At a robot's shoulder, a bundle of cables lies coiled inside the lower arm's hub. The hub turns; the coil's outer end must stay with the frame. Your part holds that end and keeps the loose coil from falling out.

From the shoulder axis (x forward, z up):
- the hub's round mouth has a radius of 143 mm
- the cable clamp stands at x = −104, z = 0 and takes two M6 screws, at x = −134 and −74
- the frame offers a flat pad with two M8 threads at x = −216 and −156, z = −358

Pad and clamp face lie in one plane, 50 mm outside the mouth. Allow for a 100 N push from the cables, square to that plane. Dust and hose water reach the part. One per robot, 1,500 a year.

Pad and clamp share one plane, so a single flat plate does both jobs: a disc before the mouth, with an arm running down to the pad. The disc has a radius of 145 mm and just covers the opening.

The arm tapers from the disc to about 112 mm at the two M8 screws. A 100 N push at the clamp gives 100 × 0.358 = 36 Nm there. Less the two 9 mm holes, 8 mm plate has a section modulus of 94 × 8² / 6 = 1,003 mm³, so it sees about 36 MPa. That is low for 6061-T6.

The thickness also gives the clamp's M6 screws a full thread, tapped straight through, with no nuts behind the coil. Aluminium keeps this large plate light. Laser cutting needs no tool, and the rounded outline has no corner to catch a cable. But the laser leaves sharp, square edges, which would chafe the cables that pass them, so both edges are rounded to 1 mm, all round, before painting. Paint covers all but the threads.

CAD program (build123d, mm):

```python
"""Shoulder guard. Here x is forward and y is up, and the shoulder axis stands at (320, 780). The face toward the hub is at z = 0; the thickness runs away from the hub."""

import math
from collections import namedtuple
from build123d import *

def polar(radius, angle, about=(0, 0)):
    return (about[0] + radius * math.cos(math.radians(angle)), about[1] + radius * math.sin(math.radians(angle)))


def grid(us, vs):
    return [(u, v) for u in us for v in vs]


def grown(circles, by):
    return [(u, v, r + by) for u, v, r in circles]


def belt(circles):
    """The arcs of an outline, each as start, middle, end and radius; straight lines join them."""
    normals = [math.degrees(math.atan2(b[1] - a[1], b[0] - a[0]) - math.acos((a[2] - b[2]) / math.dist(a[:2], b[:2]))) for a, b in zip(circles, circles[1:] + circles[:1])]
    arcs = []
    for k, (u, v, r) in enumerate(circles):
        sweep = (normals[k] - normals[k - 1]) % 360 - (360 if r < 0 else 0)
        arcs.append((*(polar(r, normals[k - 1] + sweep * t, (u, v)) for t in (0, 0.5, 1)), r))
    return arcs


CENTRE = (0, 0)
SHOULDER = (320, 780)
ELBOW_OFFSET = 200
STOCK = 3
LEAD_IN = 0.8
PITCH = {3: 0.5, 4: 0.7, 5: 0.8, 6: 1, 8: 1.25, 10: 1.5, 12: 1.75, 16: 2, 20: 2.5, 24: 3, 25: 1.5, 32: 1.5, 13.157: 1.337, 20.955: 1.814}
TAP_DRILL = {3: 2.5, 4: 3.3, 5: 4.2, 6: 5, 8: 6.8, 10: 8.5, 12: 10.2, 16: 14, 20: 17.5, 24: 21, 25: 23.5, 32: 30.5, 13.157: 11.8, 20.955: 19}
CLEAR = {3: 3.4, 4: 4.5, 5: 5.5, 6: 6.6, 8: 9, 10: 11, 12: 13.5, 16: 17.5, 20: 22, 24: 25}
HUB_MOUTHS = (-302, -340)
ELBOW = (0, -ELBOW_OFFSET)
CLAMP_PITCH = 60
COIL_R = 104
COIL_OUTER_ANGLES = (180, -35)
COIL_GUARD_R, COIL_GUARD_SHEET, COIL_GUARD_YS = 145, 8, [mouth - 50 for mouth in HUB_MOUTHS]
COIL_GUARD_EDGE = 1  # the radius along both faces, so that no sharp edge chafes the cables
SHOULDER_GUARD_HOLES = grid((104, 164), [422])
WAYS = {"+X": (1, 0, 0), "-X": (-1, 0, 0), "+Y": (0, 1, 0), "-Y": (0, -1, 0), "+Z": (0, 0, 1), "-Z": (0, 0, -1)}


def spot(way, level, at=CENTRE):
    u, v = at
    return Vector({"X": (level, u, v), "Y": (u, level, v), "Z": (u, v, level)}[way[-1]])


def on(way, level, at=CENTRE, turn=0.0):
    """A place on the face that looks along way: its z stands out of the face, its x points to the angle turn."""
    return Plane(spot(way, level, at), spot(way, 0, polar(1, turn)), WAYS[way]).location


def each(way, level, points):
    return [on(way, level, p) for p in points]


def outline(circles, way="+Z"):
    """The sketch of an outline, as seen on the face that looks along way."""
    flip = -1 if way in ("-X", "+Y", "-Z") else 1
    arcs = belt([(u, flip * v, r) for u, v, r in circles][::flip])
    with BuildSketch() as sketch:
        with BuildLine():
            for arc, following in zip(arcs, arcs[1:] + arcs[:1]):
                ThreePointArc(*arc[:3])
                Line(arc[2], following[0])
        make_face()
    return sketch.sketch


def slab(axis, circles, start, end, draft=0.0, edge=0.0):
    """An outline extruded along an axis from start to end, with draft and a rounded far edge."""
    way = ("+" if end > start else "-") + axis
    with BuildPart() as part:
        extrude(outline(circles, way), abs(end - start), dir=(0, 0, 1), taper=draft)
        if edge:
            fillet(part.faces().sort_by(Axis.Z)[-1].edges(), edge)
    return part.part.moved(on(way, start))


def chamfered(profile):
    """A profile's points, with its corners broken."""
    points = []
    for before, corner, after in zip(profile[-1:] + profile[:-1], profile, profile[1:] + profile[:1]):
        if len(corner) == 2:
            points.append(corner)
        else:
            points += [tuple(c + (n - c) * corner[2] / math.dist(corner[:2], near[:2]) for c, n in zip(corner[:2], near)) for near in (before, after)]
    return points


def turned(profile, axis="Z", at=CENTRE, rounded=False):
    """A profile revolved about an axis; its corner sizes are chamfers, or radii on a casting."""
    with BuildPart() as part:
        with BuildSketch(Plane.XZ) as sketch:
            Polygon(*([p[:2] for p in profile] if rounded else chamfered(profile)), align=None)
            for r, z, radius in (p for p in profile if rounded and len(p) == 3):
                fillet(sketch.vertices().sort_by_distance((r, z, 0))[0], radius)
        revolve(axis=Axis.Z)
    return part.part.moved(on("+" + axis, 0, at, 0 if axis == "Z" else -83))


Flat = namedtuple("Flat", "way level points d open", defaults=[0])
Rim = namedtuple("Rim", "way level outline width")
Seat = namedtuple("Seat", "way level points d depth cored", defaults=[0])
Relief = namedtuple("Relief", "way level points d depth")
Journal = namedtuple("Journal", "way level points d depth shoulder open", defaults=[0])
Holes = namedtuple("Holes", "kind places d depth through")


def tapped(places, d, depth, through=False):
    return Holes("tapped", places, d, depth + 2 * PITCH[d] * through, through)


def drill_size(holes):
    return {"tapped": TAP_DRILL.get(holes.d), "reamed": round(holes.d - (0.2 if holes.d <= 13 else 0.5), 1), "drilled": holes.d}[holes.kind]


def drill_depth(holes):
    return holes.depth + (2 * PITCH[holes.d] if holes.kind == "tapped" else 0)


def cutters(cut):
    """The solids that one machined feature takes away."""
    above = STOCK + 0.5
    if isinstance(cut, Rim):
        return [slab(cut.way[1], grown(cut.outline, 1), cut.level, cut.level + above * sum(WAYS[cut.way]))]
    r = cut.d / 2
    if isinstance(cut, Holes):
        core, deep = drill_size(cut) / 2, drill_depth(cut)
        profile = [(0, 0.5), (r, 0.5), (r, -cut.depth), *([(core, -cut.depth), (core, -deep)] if deep > cut.depth else []), (0, -deep - 0.364 * core * (cut.kind != "reamed"))]
    elif isinstance(cut, Flat):
        profile = [(0, 0), (r, 0), (r, above), (0, above)]
    elif isinstance(cut, Relief):
        profile = [(0, -cut.depth), (r, -cut.depth), (r, 0.2), (0, 0.2)]
    elif isinstance(cut, Seat):
        profile = [(0, -cut.depth), (r, -cut.depth), (r, -LEAD_IN), (r + LEAD_IN + 0.2, 0.2), (0, 0.2)]
    else:
        profile = [(0, 0), (r, 0, LEAD_IN), (r, -cut.depth), (cut.shoulder / 2, -cut.depth), (cut.shoulder / 2, above), (0, above)]
    tool = turned(profile)
    return [tool.moved(place) for place in (cut.places if isinstance(cut, Holes) else each(cut.way, cut.level, cut.points))]


def machine(cuts):
    """Takes the features out of the part that is being built: faces, then seats, then holes."""
    for kinds in ((Flat, Rim), (Relief,), (Seat, Journal), (Holes,)):
        if tools := [tool for cut in cuts if isinstance(cut, kinds) for tool in cutters(cut)]:
            add(tools, mode=Mode.SUBTRACT)


Blank = namedtuple("Blank", "thickness outline windows holes", defaults=[(), ()])


def clamp_screws(clamp, height=0.0):
    return [clamp * Pos(0, side * CLAMP_PITCH / 2, height) for side in (-1, 1)]


GUARD_CLAMPS = [on("+Y", y, polar(COIL_R, angle, about), angle + 90) for y, about, angle in zip(COIL_GUARD_YS, (SHOULDER, ELBOW), COIL_OUTER_ANGLES)]
SHOULDER_GUARD = Blank(COIL_GUARD_SHEET, [*[(*at, 22) for at in SHOULDER_GUARD_HOLES], (*SHOULDER, COIL_GUARD_R)], [], [(CLEAR[8], SHOULDER_GUARD_HOLES)])
SHOULDER_GUARD_CUTS, ELBOW_GUARD_CUTS = ([tapped(clamp_screws(on("-Y", y).inverse() * clamp), 6, COIL_GUARD_SHEET, True)] for y, clamp in zip(COIL_GUARD_YS, GUARD_CLAMPS))
blank = SHOULDER_GUARD
cuts = SHOULDER_GUARD_CUTS

with BuildPart() as part:
    with BuildSketch():
        if isinstance(blank.outline, list):
            add(outline(blank.outline))
        else:
            Circle(blank.outline / 2)
        for window in blank.windows:
            add(outline(window), mode=Mode.SUBTRACT)
        for d, points in blank.holes:
            with Locations(*points):
                Circle(d / 2, mode=Mode.SUBTRACT)
    extrude(amount=blank.thickness)
    fillet([edge for face in part.faces().filter_by(Axis.Z) for edge in face.outer_wire().edges()], COIL_GUARD_EDGE)
    machine(cuts)

result = part.part
```
